This piece joins a robot's swivel reducer to the turret above it and carries the motor. Datum: the reducer's output face, z up, in mm.

- Reducer output: 145 across, six M12 threads in two rows 86 apart at 28 pitch, an 8 dowel 63 from the axis. Its fixed case, 157 across, ends at z −7.
- Turret: face at z 56, bore 165, twelve M8 threads on a 192 circle, an 8 dowel on the same circle.
- Motor: flange at z 82, 130 square, pilot 110 x 6, four M8 on 145. Its gear, 40 across, runs down the middle in grease.
- A cable chain circles the hub: inner radius 105, top at z 40.

The reducer's grease must vent to a plug beside the motor. Peak loads are 1,000 N m turning and about 1,500 N m tilting. Quantity: 1,000 a year.

Three round seats must share one axis, or the motor's gear runs out of true. So the hub is turned from 6061-T6 and its seats are finished in line.

The M12 bolts sit in 25 mm wells on hard washers, with 24 mm of metal under them. At 48 kN each they press 155 MPa and hold 48,000 x 0.15 x 0.291 m = 2,100 N m by friction, twice the peak.

Below, a lip 5 mm deep centres the reducer and stays 2 mm clear of its case. The 160 mm body passes inside the cable chain, and the 212 mm flange, 13 mm thick, starts 3 mm above it. The 46 mm bore leaves 3 mm round the gear. An O-ring seat of 56 mm lies inside the bolt wells, and the reducer's face is bedded on liquid gasket, so grease can't reach them from above or below.

The vent is drilled from both ends. Its lower half lies at 66.5 mm radius, 3 mm further in than the plug, which keeps a sealing land on the reducer's face. The reducer's dowel gets a radial slot, since the lip already centres it.

The part in build123d (millimetres):

```python
"""Swivel hub. The reducer's output face, z 0 in the brief, lies at z 98 here."""

import math
from collections import namedtuple
from build123d import *

def top(z, x=0, y=0):
    return Plane((x, y, z), (1, 0, 0), (0, 0, 1))


def under(z, x=0, y=0):
    return Plane((x, y, z), (1, 0, 0), (0, 0, -1))


def polar(radius, angle, x=0, y=0):
    return x + radius * math.cos(math.radians(angle)), y + radius * math.sin(math.radians(angle))


def bolt_circle(d, count, start=None):
    return [polar(d / 2, (180 / count if start is None else start) + 360 * k / count) for k in range(count)]


def grid(xs, ys, angle=0):
    return [polar(y, angle + 90, *polar(x, angle)) for x in xs for y in ys]


def flipped(points):
    """A pattern as the opposite face sees it."""
    return [(x, -y) for x, y in points]


def corners(*points):
    """An outline is a ring of circles (x, y, r), anticlockwise, joined by tangents; r < 0 is hollow. This gives it from corners and their radii."""
    circles = []
    for k, (x, y, r) in enumerate(points):
        a, b = ((Vector(*p[:2]) - Vector(x, y)).normalized() for p in (points[k - 1], points[(k + 1) % len(points)]))
        centre = Vector(x, y) + (a + b) * (r / abs(a.cross(b).Z))
        circles.append((centre.X, centre.Y, math.copysign(r, b.cross(a).Z)))
    return circles


def oblong(x0, x1, y0, y1, r):
    return corners((x0, y0, r), (x1, y0, r), (x1, y1, r), (x0, y1, r))


def normals(outline):
    """The outward direction, in degrees, of the tangent that leaves each circle."""
    return [math.degrees(math.atan2(b[1] - a[1], b[0] - a[0]) - math.acos((a[2] - b[2]) / math.dist(a[:2], b[:2])))
            for a, b in zip(outline, outline[1:] + outline[:1])]


Cut = namedtuple("Cut", "name kind face size depth at", defaults=[[(0, 0)]])
LEAD_IN = 0.5
FIT = 0.03  # play of a pilot in a bored seat
PRESS = 0.02  # interference of dowels
DOWEL_TRAVEL = 1  # each way along its slot
O_RING_ROOM = 2.4
PITCH = {3: 0.5, 4: 0.7, 5: 0.8, 6: 1, 8: 1.25, 10: 1.5, 12: 1.75, 14: 1, 16: 2, 18: 1.5}
CLEAR = {3: 3.4, 4: 4.5, 5: 5.5, 6: 6.6, 8: 9, 10: 11, 12: 13.5, 16: 18}
CAP_HEAD = {3: (5.5, 2.5), 4: (7, 3), 5: (8.5, 4), 6: (10, 5), 8: (13, 6), 10: (16, 8), 12: (18, 10), 16: (24, 14)}  # ISO 4762: head, key
WASHERS = {4: (4.3, 9, 0.8), 10: (10.5, 20, 2), 12: (13, 24, 2.5)}  # ISO 7089, 300 HV: bore, outside, thickness
Motor = namedtuple("Motor", "watts square flange pilot pilot_h circle screw shaft shaft_l stator brake encoder key grams rpm", defaults=[(3000, 6000)])
MAIN_MOTOR = Motor(1500, 130, 12, 110, 6, 145, 8, 22, 35, 96, 34, 35, 6, 7500, (2000, 3000))
Cycloid = namedtuple("Cycloid", "d flange pilot pilot_h nose carrier out rear circle screw row step bolt bore grams")
MAIN_REDUCER = Cycloid(189, 24, 160, 15, 43, 145, 50, 26, 175, 8, 43, 28, 12, 26, 9300)


def motor_holes(motor):
    return bolt_circle(motor.circle, 4)


def carrier_holes(reducer, angle=0):
    return grid((-reducer.row, reducer.row), (-reducer.step, 0, reducer.step), angle)


def carrier_dowel(reducer, angle=0):
    return [polar(reducer.carrier / 2 - 9.5, angle)]


def dowel_holes(face, d, points, pressed=False):
    """Each takes half of a dowel that is two diameters long."""
    return Cut("dowel", "ream", face, d - PRESS if pressed else d + FIT, d if pressed else d + 1, points)


def dowel_slot(face, d, point, centre=(0, 0), depth=None):
    """For a dowel that only clocks the piece: the slot points at the pilot or dowel that centres it, so their distance may scatter."""
    origin = face.from_local_coords(point)
    outline = [(x, 0, (d + FIT) / 2) for x in (-DOWEL_TRAVEL, DOWEL_TRAVEL)]
    return Cut("dowel slot", "slot", Plane(origin, origin - face.from_local_coords(centre), face.z_dir), outline, depth or d + 1)


def grease_port(face, at, depth):
    return [Cut("grease port", "tap", face, 8, 10, [at]), Cut("grease way", "drill", face, 5, depth, [at])]


SWIVEL_SEAT = top(48)
SKIRT_Z, SWIVEL_MOTOR_Z, HUB_D = 154, 180, 165
HUB_SCREWS, HUB_DOWEL = bolt_circle(192, 12), [(-96, 0)]


def sleeve(bore, d, z0, z1):
    return [(bore / 2, z0), (d / 2, z0), (d / 2, z1), (bore / 2, z1)]


def stepped(z0, outside, inside):
    """A profile from z0 up: (diameter, z where it ends) for the outside and for the bore."""
    def wall(steps):
        starts = [z0] + [z for _, z in steps]
        return [point for (d, z), start in zip(steps, starts) for point in ((d / 2, start), (d / 2, z))]
    return wall(outside) + wall(inside)[::-1]


def sunk_screws(z, height, grip, screw, points):
    return [Cut("counterbores", "spot", top(z), (CAP_HEAD[screw][0] if screw < 10 else WASHERS[screw][1]) + 1, height, points),
            Cut("screw holes", "drill", top(z), CLEAR[screw], grip + 1, points)]


HUB_Z, HUB_FLANGE_Z, HUB_GRIP, SWIVEL_ROWS = SWIVEL_SEAT.origin.Z + MAIN_REDUCER.out, SKIRT_Z - 13, 24, 90
SWIVEL_VENT, HUB_SEAL_D = (-69.5, 0), 56  # the O-ring lies inside the ring of bolt wells
HUB_WAY = (-66.5, 0)  # the vent's lower half is set in from its plug, so that the gasket on the carrier's face runs all round it
HUB_PILOT = (HUB_D - FIT, SKIRT_Z, SWIVEL_MOTOR_Z)  # diameter and ends
HUB_CARRIER_SEAT, HUB_MOTOR_SEAT = (MAIN_REDUCER.carrier, HUB_Z - 5, HUB_Z), (MAIN_MOTOR.pilot, SWIVEL_MOTOR_Z - MAIN_MOTOR.pilot_h - 0.3, SWIVEL_MOTOR_Z)
SWIVEL_HUB = stepped(HUB_CARRIER_SEAT[1], [(160, HUB_FLANGE_Z), (212, SKIRT_Z), (HUB_PILOT[0], SWIVEL_MOTOR_Z)],
                     [(MAIN_REDUCER.carrier, HUB_Z), (46, SWIVEL_MOTOR_Z - MAIN_MOTOR.pilot_h - O_RING_ROOM),
                      (HUB_SEAL_D, HUB_MOTOR_SEAT[1]), (MAIN_MOTOR.pilot, SWIVEL_MOTOR_Z)])
SWIVEL_HUB_CUTS = [*sunk_screws(HUB_Z + HUB_GRIP, SWIVEL_MOTOR_Z - HUB_Z - HUB_GRIP, HUB_GRIP, MAIN_REDUCER.bolt, carrier_holes(MAIN_REDUCER, SWIVEL_ROWS)),
                   Cut("flange holes", "drill", top(SKIRT_Z), CLEAR[8], 14, HUB_SCREWS),
                   Cut("motor screws", "tap", top(SWIVEL_MOTOR_Z), MAIN_MOTOR.screw, 16, motor_holes(MAIN_MOTOR)),
                   *grease_port(top(SWIVEL_MOTOR_Z), SWIVEL_VENT, 42),
                   dowel_holes(top(SKIRT_Z), 8, HUB_DOWEL, pressed=True),
                   Cut("grease way", "drill", under(HUB_Z), 5.5, 45, [HUB_WAY]),
                   Cut("grease channel", "pocket", under(HUB_Z + 3), oblong(HUB_WAY[0] - 1.5, -17, -4, 4, 3.5), 3),
                   dowel_slot(under(HUB_Z), 8, *flipped(carrier_dowel(MAIN_REDUCER, SWIVEL_ROWS)))]


def arcs(outline):
    """Each circle of an outline with the direction where its arc starts, and its sweep."""
    ways = normals(outline)
    return [(x, y, r, ways[k - 1], (ways[k] - ways[k - 1]) % math.copysign(360, r)) for k, (x, y, r) in enumerate(outline)]


def sketch(outline, inset=0):
    spans = [[polar(r - inset, start + sweep * f, x, y) for f in (0, 0.5, 1)] for x, y, r, start, sweep in arcs(outline)]
    with BuildSketch() as flat:
        with BuildLine():
            for k, span in enumerate(spans):
                Line(spans[k - 1][2], span[0])
                ThreePointArc(*span)
        make_face()
    return flat.face()


def blended(points):
    """Lines and arcs through points (u, v), or (u, v, radius) where the corner is blended."""
    edges, here = [], Vector(*points[0])
    for before, point, after in zip(points, points[1:], points[2:] + [None]):
        corner = Vector(*point[:2])
        if len(point) == 2:
            edges.append(Edge.make_line(here, corner))
            here = corner
            continue
        a, b = ((Vector(*p[:2]) - corner).normalized() for p in (before, after))
        reach = point[2] / math.tan(math.radians(a.get_angle(b)) / 2)
        edges += [Edge.make_line(here, corner + a * reach), Edge.make_tangent_arc(corner + a * reach, -a, corner + b * reach)]
        here = corner + b * reach
    return edges


def drum(points, plane=Plane.XY):
    """A body of revolution about a plane's normal, through points (r, z) or (r, z, blend radius)."""
    return plane * Solid.revolve(Plane.XZ * Face(Wire(blended(points + points[:1]))), 360, Axis.Z)


def broken(profile, size=LEAD_IN):
    """A turned profile (r, z), anticlockwise, with a lead-in on every square outside corner."""
    out = []
    for k, point in enumerate(profile):
        a, b = (Vector(*p) - Vector(*point) for p in (profile[k - 1], profile[(k + 1) % len(profile)]))
        if point[0] > 0 and b.cross(a).Z > 0 and abs(a.dot(b)) < 1e-6 and min(a.length, b.length) > 2.2 * size:
            out += [tuple(Vector(*point) + way.normalized() * size)[:2] for way in (a, b)]
        else:
            out.append(point)
    return out


def turn(profile, size=LEAD_IN):
    revolve(Plane.XZ * Face(Wire.make_polygon(broken(profile, size))), Axis.Z)


def places(face, points):
    return [face.location * Pos(*point) for point in points]


def pilot_drill(cut):
    """Diameter and full depth of the drill that makes a hole, or goes before its tap or reamer."""
    if cut.kind == "tap":
        return round(cut.size - PITCH[cut.size], 1), cut.depth + 2 * PITCH[cut.size]
    return (round(cut.size - 0.2, 1) if cut.size < 13 else math.floor(cut.size) - 0.25, cut.depth + 1) if cut.kind == "ream" else (cut.size, cut.depth)


def hole_profile(cut):
    r = cut.size / 2
    if cut.kind == "spot":
        return sleeve(0, cut.size, 0, cut.depth)
    if cut.kind == "bore":
        return sleeve(0, cut.size, -cut.depth, 0)
    if cut.kind == "seat":
        return [(0, -cut.depth), (r, -cut.depth), (r, -LEAD_IN), (r + LEAD_IN, 0), (0, 0)]
    d, depth = pilot_drill(cut)
    step = [] if cut.kind == "drill" else [(d / 2, -cut.depth), (r, -cut.depth)]
    return [(0, -depth - 0.3 * d), (d / 2, -depth), *step, (r, 0), (0, 0)]


def machine(cuts):
    for cut in cuts:
        if cut.kind in ("face", "pocket"):
            extrude(cut.face * sketch(cut.size), cut.depth, cut.face.z_dir, mode=Mode.SUBTRACT)
        elif cut.kind == "slot":
            extrude(cut.face * sketch(cut.size), cut.depth, -cut.face.z_dir, mode=Mode.SUBTRACT)
        else:
            add([place * drum(hole_profile(cut)) for place in places(cut.face, cut.at)], mode=Mode.SUBTRACT)


profile = SWIVEL_HUB
cuts = SWIVEL_HUB_CUTS
lead_in = LEAD_IN

with BuildPart() as piece:
    turn(profile, lead_in)
    machine(cuts)

result = piece.part
```
